A wall must meet this part before it meets the propeller. There is one at each of the six rotors of an indoor teaching drone, which makes 18,000 a year.

Take the rotor axis and the top of the 1.5 mm arm plate as datum, with x pointing outwards from the craft. The propeller sweeps 135 mm in diameter, and its tips run between 24 and 28 mm above the plate. A flat wall can come from up to 30° either side of x. The plate offers two 3.2 mm holes at x = 7.2 mm, 13.9 mm either side, reachable from below by 1.7 mm screws, 3 mm long under a 4.5 mm flange head. The drive stands up through the plate within 4 mm of the axis and on the inboard side. Stay within 110 mm of the axis.

Leaning on a wall, the craft pushes with about 1 N. The part should bend and recover, and weigh little.

Bending without breaking points to polypropylene, and 18,000 a year pays for a mould. A rail of about 78 mm radius covers some 40° each side of x, more than the 30° asked. It lies 32.1 mm above the plate, roughly 8 mm outside the blade tips. I estimate that about 2 N bends it into the propeller. That covers leaning on a wall, but not a hard bump, and has to be tested.

Three spokes run out level below the blades, then sweep up at 26.7 mm radius. They are 2.9 mm wide, round inside and flat outside, with a groove in the bend that thins the section. Under the rail the windows' edges lean 3°, so the mould's halves can shut on each other there.

Two bows join the eyes at the foot. Each eye has a 3.14 mm peg for the plate's hole. The peg is 1.3 mm long, shorter than the plate is thick, so the screw clamps the plate.

The part in CadQuery (millimetres):

```python
"""Guard."""

import math
import cadquery as cq

DRAFT, BLEND_R = 0.6, 0.4  # taper()'s default angle, which no wall here uses; radius of inside corners
HOLE_D = 3.2
PLATE_T = 1.5  # glass-epoxy: the core of a 1.6 board, without its copper
EYE_X = 7.2
EYE_Y = 13.9
LEAD_IN = 0.3
TAPPING_D = 1.7
TAPPING_PILOT_D = 1.35
ROD_W, ROD_BACK, ROD_CORNER, ROD_FLANK = 2.9, 1.3, 0.5, 9  # round inside, flat outside
SPOKE_Z = ROD_BACK
SPOKE_ANGLE, SPOKE_OFFSET, SPOKE_RUN = 35, 8.5, 50.3
SPOKE_BEND_R, SPOKE_LEAN = 26.7, 4
RAIL_Z = 32.1
TEE_R, TEE_W, TEE_T, TEE_RUN_OUT = 3.5, 3.15, 1.7, 9
WINDOW_LEAN, CORNER_WEB_TOP = 3, 29.6  # the windows' edges lean, and a thin web fills each spoke out to them
GROOVE_W, GROOVE_DEPTH, GROOVE_TOP, GROOVE_START = 1.3, 1, 27.3, 63
BASE_H, EYE_R, EYE_HOLE_D, EYE_FLOOR = 2.9, 3.3, 2.9, 1.5
INNER_BOW, OUTER_BOW, BOW_GAP_ANGLE, BOW_GAP_R = (11.4, 13.3), (16.5, 18.8), 48, 0.5
GUARD_PEG_D, GUARD_PEG_L = HOLE_D - 0.06, PLATE_T - 0.2  # shorter than the thinnest sheet, so that the screw clamps the plate


def polar(r, angle):
    return r * math.cos(math.radians(angle)), r * math.sin(math.radians(angle))


def taper(height, angle=DRAFT):
    return height * math.tan(math.radians(angle))


def both_sides(points):
    return [*points, *[(x, -y) for x, y in reversed(points)]]


SPOKE_BEND = 90 - SPOKE_LEAN
RISE_X, RISE_Z = polar(1, SPOKE_BEND)
SPOKE_RISE = cq.Vector(RISE_X, 0, RISE_Z)
SPOKE_TOP = cq.Vector(SPOKE_RUN + SPOKE_BEND_R * RISE_Z, 0, SPOKE_Z + SPOKE_BEND_R * (1 - RISE_X))
KNEE = SPOKE_TOP + SPOKE_RISE * ((RAIL_Z - SPOKE_TOP.z) / SPOKE_RISE.z)  # where a spoke's line meets the rail's level
CORNER_RUN = (KNEE - SPOKE_TOP).Length
RAIL_R = math.sqrt(KNEE.x**2 + SPOKE_OFFSET**2 - CORNER_RUN**2)
SIDE_SPOKE = cq.Location((0, 0, 0), (0, 0, 1), SPOKE_ANGLE) * cq.Location((0, SPOKE_OFFSET, 0))
MIDDLE_SPOKE = (RAIL_R - KNEE.x, 0, 0)
TEE_X, TEE_Z = RAIL_R - ROD_W / 2 + 0.12, RAIL_Z - 1.1 - TEE_R
WINDOW_R = RAIL_R - ROD_W / 2 + 0.17  # at the rail's level

ROD_FLAT = ROD_W / 2 - taper(ROD_BACK, ROD_FLANK)
ROD_SECTION = (
    cq.Sketch()
    .face(
        cq.Workplane()
        .moveTo(-ROD_FLAT, -ROD_BACK)
        .lineTo(ROD_FLAT, -ROD_BACK)
        .lineTo(ROD_W / 2, 0)
        .threePointArc((0, ROD_W / 2), (-ROD_W / 2, 0))
        .close()
        .val()
    )
    .vertices("<Y")
    .fillet(ROD_CORNER)
)


def spoke(start):
    """Runs level along x, then sweeps up; the bend is cored from outside."""
    section = cq.Workplane("YZ", origin=(SPOKE_RUN, 0, SPOKE_Z))
    bend = (0, SPOKE_BEND_R), (-1, SPOKE_BEND_R)
    groove_section = (
        cq.Sketch()
        .push([(0, (GROOVE_DEPTH - 0.2) / 2 - ROD_BACK)])
        .trapezoid(GROOVE_W + 0.1, GROOVE_DEPTH + 0.2, 90 - ROD_FLANK)
        .reset()
        .vertices(">Y")
        .fillet(BLEND_R)
    )
    groove = section.placeSketch(groove_section).revolve(90, *bend).intersect(
        cq.Workplane()
        .box(SPOKE_BEND_R, ROD_W, GROOVE_TOP, centered=(False, True, False))
        .translate((GROOVE_START, 0, 0))
    )
    return (
        section.placeSketch(ROD_SECTION)
        .extrude(start - SPOKE_RUN)
        .union(section.placeSketch(ROD_SECTION).revolve(SPOKE_BEND, *bend))
        .cut(groove)
    )


def turned_rod(plane, centre, direction, angle):
    """A bent length of rod that starts on the plane."""
    axis = [plane.toLocalCoords(p) for p in (centre, centre + direction)]
    return cq.Workplane(plane).placeSketch(ROD_SECTION).revolve(angle, *axis)


def eye_tangent(apex, side):
    """Where a bow that crosses the x axis at apex runs into the eye: on its inner (1) or outer (-1) side."""
    reach = apex - EYE_X
    bow_r = (reach**2 + EYE_Y**2 - EYE_R**2) / (2 * (reach + side * EYE_R))
    centre = cq.Vector(apex - bow_r, 0)
    return centre + (cq.Vector(EYE_X, EYE_Y) - centre).normalized() * bow_r


def window_cone(top_r):
    """The room inside the windows under the rail: the mould's halves shut on each other along this cone."""
    return cq.Solid.makeCone(top_r - taper(RAIL_Z, WINDOW_LEAN), top_r, RAIL_Z)


def window_webs():
    """The tee that blends the middle spoke into the rail, and the run-outs along the spokes, all flush with the windows."""
    foot_z = TEE_Z - TEE_RUN_OUT
    foot_x, foot_y = SPOKE_RUN + math.sqrt(SPOKE_BEND_R**2 - (SPOKE_Z + SPOKE_BEND_R - foot_z)**2) + 0.25, ROD_W / 2 + 0.03
    corner = (  # on the window's side of a side spoke
        cq.Workplane(origin=(0, 0, foot_z))
        .moveTo(foot_x - ROD_W / 2, -foot_y / 2)
        .rect(ROD_W, foot_y)
        .workplane(offset=CORNER_WEB_TOP - foot_z)
        .moveTo(KNEE.x + 0.4 - ROD_W / 2, -(TEE_W / 2 + ROD_W / 4) / 2)
        .rect(ROD_W, TEE_W / 2 - ROD_W / 4)
        .loft()
    )
    side_corner = cq.Workplane(obj=corner.val().moved(SIDE_SPOKE))
    tee_section = (
        cq.Sketch()
        .push([(0, RAIL_Z - 0.4 - (TEE_R + 0.7) / 2)])
        .rect(TEE_W + 2 * TEE_R, TEE_R + 0.7)
        .reset()
        .push([(s * (TEE_W / 2 + TEE_R), TEE_Z) for s in (1, -1)])
        .circle(TEE_R, mode="s")
        .reset()
    )
    tee = cq.Workplane("YZ", origin=(TEE_X + TEE_T, 0, 0)).placeSketch(tee_section).extrude(-ROD_W)
    run_out = (
        cq.Workplane(origin=(0, 0, foot_z))
        .moveTo(foot_x + RAIL_R - KNEE.x - ROD_W / 2, 0)
        .rect(ROD_W, 2 * foot_y)
        .workplane(offset=TEE_RUN_OUT)
        .moveTo(TEE_X + TEE_T - ROD_W / 2, 0)
        .rect(ROD_W, TEE_W)
        .loft()
    )
    return (
        tee.union(run_out)
        .union(side_corner)
        .union(side_corner.mirror("XZ"))
        .cut(window_cone(WINDOW_R))
    )


side_spoke = spoke(math.hypot(EYE_X, EYE_Y) + 0.2)
middle_spoke = (
    spoke(OUTER_BOW[1] - 1.5)
    .union(
        cq.Workplane(cq.Plane(SPOKE_TOP, (0, 1, 0), SPOKE_RISE))
        .placeSketch(ROD_SECTION)
        .extrude(CORNER_RUN - 0.8)
    )
    .translate(MIDDLE_SPOKE)
)
# the corner that leads a side spoke into the rail
knee, top = (cq.Vector(*(SIDE_SPOKE * cq.Location(p)).toTuple()[0]) for p in (KNEE, SPOKE_TOP))
rail_angle = math.degrees(math.atan2(knee.y, knee.x) - math.atan(CORNER_RUN / RAIL_R))
rail_start = cq.Vector(*polar(RAIL_R, rail_angle), RAIL_Z)
rise, run = (knee - top).normalized(), (rail_start - knee).normalized()
turn, normal = rise.getAngle(run), rise.cross(run).normalized()
inward = normal.cross(rise)
corner_centre = top + inward * (CORNER_RUN / math.tan(turn / 2))
across = cq.Vector(*polar(1, SPOKE_ANGLE + 90), 0)
side_end = cq.Plane(top, across, rise)
rail_end = cq.Plane(rail_start, normal * across.dot(normal) + normal.cross(run) * across.dot(inward), run)
half = (
    cq.Workplane(obj=side_spoke.val().moved(SIDE_SPOKE))
    .union(turned_rod(side_end, corner_centre, normal, math.degrees(turn)))
    .union(turned_rod(rail_end, cq.Vector(0, 0, 0), cq.Vector(0, 0, -1), rail_angle))
)

gap = (
    cq.Sketch()
    .face(
        cq.Workplane()
        .moveTo(*polar(INNER_BOW[1], -BOW_GAP_ANGLE))
        .threePointArc((INNER_BOW[1], 0), polar(INNER_BOW[1], BOW_GAP_ANGLE))
        .lineTo(*polar(OUTER_BOW[0], BOW_GAP_ANGLE))
        .threePointArc((OUTER_BOW[0], 0), polar(OUTER_BOW[0], -BOW_GAP_ANGLE))
        .close()
        .val()
    )
    .vertices()
    .fillet(BOW_GAP_R)
)

# two bows between the eyes
inner, outer = eye_tangent(INNER_BOW[0], 1), eye_tangent(OUTER_BOW[1], -1)
eye_back = EYE_X - 0.6 * EYE_R, EYE_Y + 0.8 * EYE_R
guard = (
    cq.Workplane()
    .moveTo(inner.x, -inner.y)
    .threePointArc((INNER_BOW[0], 0), (inner.x, inner.y))
    .threePointArc(eye_back, (outer.x, outer.y))
    .threePointArc((OUTER_BOW[1], 0), (outer.x, -outer.y))
    .threePointArc((eye_back[0], -eye_back[1]), (inner.x, -inner.y))
    .close()
    .extrude(BASE_H)
    .faces(">Z")
    .edges()
    .fillet(0.7)
    .cut(cq.Workplane().placeSketch(gap).extrude(BASE_H))
)
guard = guard.newObject(guard.faces(">Z").val().innerWires()).edges().fillet(BLEND_R)

# spokes and rail
guard = guard.union(half).union(half.mirror("XZ")).union(middle_spoke).union(window_webs())

# hollow eyes, each on a peg that takes a screw from below
eyes = both_sides([(EYE_X, EYE_Y)])
hollows = (
    cq.Workplane(origin=(0, 0, EYE_FLOOR))
    .pushPoints(eyes)
    .circle(EYE_HOLE_D / 2)
    .extrude(BASE_H - EYE_FLOOR)
    .faces("<Z")
    .edges()
    .fillet(BLEND_R)
)
pegs = (
    cq.Workplane()
    .pushPoints(eyes)
    .circle(GUARD_PEG_D / 2)
    .extrude(-GUARD_PEG_L)
    .faces("<Z")
    .edges()
    .chamfer(LEAD_IN)
)
guard = (
    guard.cut(hollows)
    .union(pegs)
    .copyWorkplane(cq.Workplane(cq.Plane((0, 0, -GUARD_PEG_L), (1, 0, 0), (0, 0, -1))))
    .pushPoints(eyes)
    .cskHole(TAPPING_PILOT_D, TAPPING_D, 60, GUARD_PEG_L + BASE_H)
)

result = guard
```
